Control wires are fixed to brass terminals by an M3 x 6 screw. This part goes under its head and presses the wire down.

- Datum: the screw's axis and the terminal's upper face.
- The terminal is a strip 8 mm wide and 1.5 mm thick, tapped M3, with its end 5 mm from the axis.
- Wires are solid or stranded, up to 2.5 mm², about 2 mm across, and lie along the strip beside the screw.
- The part must not turn while the screw is tightened, with or without a wire in place, and must keep strands from spreading.
- Dry cubicle air.
- 12,000 are needed a year.

A plain washer would turn with the screw and push the wire out. This clamp is a small bridge with two wings that straddle the terminal.

The wings stand 10.5 mm apart inside. That leaves 3.75 mm between screw and wing, enough for a 2 mm wire and close enough to hold its strands in. They reach 6 mm below the terminal's upper face, so with a 2 mm wire on each side of the screw they still reach 2.5 mm past the back of the strip. A single wire tilts the clamp, and the wing beside it still reaches over 1 mm past. The wings stand 1.25 mm clear of the strip's edges, so the clamp can turn about 14° before they catch and stop it. That still leaves 2.5 mm beside the screw, so the wire is not pinched, but the part as drawn misses the need not to turn. Whoever fits a wire must first turn the clamp clockwise until a wing catches on the strip; it then stays put while the screw is tightened. The clamp is 9 mm long, which stays within the strip's end, and its hole is 3.4 mm.

At 12,000 a year a progressive die pays: it pierces, notches, bends both wings and cuts off from one strip. The material is 1.5 mm DC01 with 1.2 mm inside radii, zinc-plated.

The model, in CadQuery:

```python
"""Wire clamp."""

import cadquery as cq

BLADE_T = 1.5
BLADE_W = 8

t, y = BLADE_T, BLADE_W / 2 + 2
r = 1.2  # inside bend radius

inside = (
    cq.Workplane("XY", origin=(0, 0, -6))
    .box(9, 2 * y - t, 6, centered=(True, True, False))
    .edges("|X and >Z")
    .fillet(r)
)

result = (
    cq.Workplane("XY", origin=(0, 0, -6))
    .box(9, 2 * y + t, 6 + t, centered=(True, True, False))
    .edges("|X and >Z")
    .fillet(r + t)
    .cut(inside)
    .faces(">Z")
    .workplane(origin=(0, 0, t))
    .hole(3.4, t)
)
```
